- Task: a crank that tightens a mower's pair of drive belts when an actuator pulls, and applies the rotor's brake when a spring pushes it back.
- Datum: crank pivot; u toward the crankshaft, v across, toward the actuator's side.
- Pivot: a hub of 20 outside.
- Actuator pin: 15.9 diameter at (14, 100), pulling 550 N along u, 13 beside the crank's face, on the idler's side.
- Belt idler: on an M8 screw at u = -130, v between 9 and 33, to suit belts from 1,544 to 1,584 long. It presses with about 300 N along v, 24 beside the crank's face.
- Brake lever: a 12 × 5 strip from (-206, -14) to (-145, -18), carried by the crank; 60 N at (-195, -15).
- Return spring: its pad's back at (8, -46), pushing up to 390 N along u.
- Swing: 6 degrees for belt stretch, 9 to the brake.
- Grass dust, belt heat. 200 a year.

Five forces act in parallel planes, at most 30 mm from the plate's middle, so one flat plate can join them all. It is laser-cut from S355, 12 mm thick. The thickness comes from the idler's screw, which is tapped into the plate: 12 mm are one and a half diameters of M8, and they resist the tilt of the overhung idler.

The idler has three tapped holes, at v = 9, 21 and 33. Six degrees of swing move it 130 × 0.105 = 13.6 mm, more than the pitch of 12, so the steps leave no gap in the range of belts.

The leg to the actuator pin is 34 mm wide and leaves 9 mm round its 16 mm hole. The pin turns there with 0.1 mm of play, closer than a laser cuts 12 mm plate, so this hole is cut small and reamed. The idler's leg is 26 mm wide: 300 N × 108 mm = 32 Nm make 24 MPa, and the overhang's 300 N × 30 mm = 9 Nm twist it with about 10 MPa of shear. Round the hub's 20.4 mm hole the plate widens to 44 mm.

A tail opposite the actuator's leg backs the spring's pad, and a flank beside the idler's leg carries the brake lever's root. Both neighbours are welded on.

The part in OpenSCAD (millimetres):

```openscad
/*
Clutch arm, drawn in the mower's coordinates: x to the rear, z up.

The crank pivot, the brief's datum, lies at (x, z) = (17, 382); u points 40.7 degrees below x, and v 49.3 degrees above it.
The plate reaches from y = 0 to y = -12, and the idler stands on its -y side.
*/

$fn = 96;
eps = 0.01;

function polar(centre, radius, angle) =
    [centre[0] + radius * cos(angle), centre[1] + radius * sin(angle)];

// The direction from a to b, in degrees.
function bearing_of(a, b) = atan2(b[1] - a[1], b[0] - a[0]);

// Gives (x, z) for a place measured along and across a line that leaves origin at that angle.
function slanted(origin, angle, along, across = 0) =
    polar(polar(origin, along, angle), across, angle + 90);

PIVOT = [263, 250];  // the crankshaft's axis
COUNTER = [-144, 600];
EAR_T = 12;
FIRST_HEADING = bearing_of(COUNTER, PIVOT);
function first_line(along, across = 0) = slanted(COUNTER, FIRST_HEADING, along, across);
CLUTCH_PIVOT = first_line(264, -60);
CLUTCH_PIN = first_line(278, 40);
CLUTCH_IDLER = first_line(134, -39);  // in the middle hole
CLUTCH_HOLE_PITCH = 12;
CLUTCH_HOLES = [for (k = [-1:1]) polar(CLUTCH_IDLER, k * CLUTCH_HOLE_PITCH, FIRST_HEADING + 90)];
CLUTCH_SWING = [-6, 9];
BRAKE_DRUM = 120;
BAND_T = 0.8;
LINING_T = 3;
BAND_PLAY = 0.6;
BAND_END = FIRST_HEADING + 5;
BRAKE_NUT = 111;
BAND_R = BRAKE_DRUM / 2 + BAND_PLAY + LINING_T + BAND_T / 2;
BRAKE_LEVER = [-11, 50];
// along the band's end, and outward
function stud_line(along, across = 0) =
    slanted(polar(COUNTER, BAND_R, BAND_END), BAND_END - 90, along, across);
BRAKE_SPRING = 64;
BRAKE_SPRING_D = 30;
PAD_T = 8;
// from the brake spring's fixed seat
function spring_line(along, across = 0) =
    slanted(first_line(200, -106), FIRST_HEADING, along, across);

// The points of one corner: an arc if the corner has a radius.
function corner(before, here, after, steps = 16) =
    len(here) < 3 ? [here] :
    let (
        r = here[2],
        back = bearing_of(here, before),
        turn = (bearing_of(here, after) - back + 540) % 360 - 180,
        side = sign(turn),
        centre = polar(here, r / sin(abs(turn) / 2), back + turn / 2)
    )
    [for (i = [0:steps]) polar(centre, r, back - 90 * side + (turn - 180 * side) * i / steps)];

// A polygon with rounded corners; a third number in a point is that corner's own radius.
module outline(points) {
    n = len(points);
    polygon([for (i = [0:n - 1])
        each corner(points[(i + n - 1) % n], points[i], points[(i + 1) % n])]);
}

module holes(d, points) {
    for (p = points) translate(p) circle(d = d);
}

module slot(points, width) {
    hull() holes(width, points);
}

// Where a point comes to when it swings anticlockwise about a centre.
function swung(point, centre, angle) =
    polar(centre, norm(point - centre), bearing_of(centre, point) + angle);

// the brake lever's face, from the stud toward the crank
function brake_line(along, across = 0) =
    slanted(swung(stud_line(BRAKE_NUT), CLUTCH_PIVOT, -CLUTCH_SWING[1]),
            BAND_END - CLUTCH_SWING[1], along, across);

tail = BRAKE_SPRING + PAD_T;
half = BRAKE_SPRING_D / 2;
outer = CLUTCH_HOLES[0];
inner = CLUTCH_HOLES[2];

module arm_profile() {
    difference() {
        union() {
            slot([CLUTCH_PIVOT, outer, inner], 26);
            slot([CLUTCH_PIVOT, CLUTCH_PIN], 34);
            outline([
                outer,
                [each brake_line(BRAKE_LEVER[1], 14), 2],
                [each brake_line(BRAKE_LEVER[1], -7), 2],
                [each brake_line(BRAKE_LEVER[1] + 14, -7), 6],
                polar(outer, 44, FIRST_HEADING - 12)
            ]);
            outline([
                spring_line(tail, -half),
                [each spring_line(tail + 14, -half), 6],
                spring_line(tail + 14, 46),
                spring_line(tail - 14, 46),
                spring_line(tail, half + 4)
            ]);
            translate(CLUTCH_PIVOT) circle(22);
        }
        holes(20.4, [CLUTCH_PIVOT]);
        holes(8, CLUTCH_HOLES);
        holes(16, [CLUTCH_PIN]);
    }
}

rotate([90, 0, 0])
    linear_extrude(EAR_T)
        arm_profile();
```
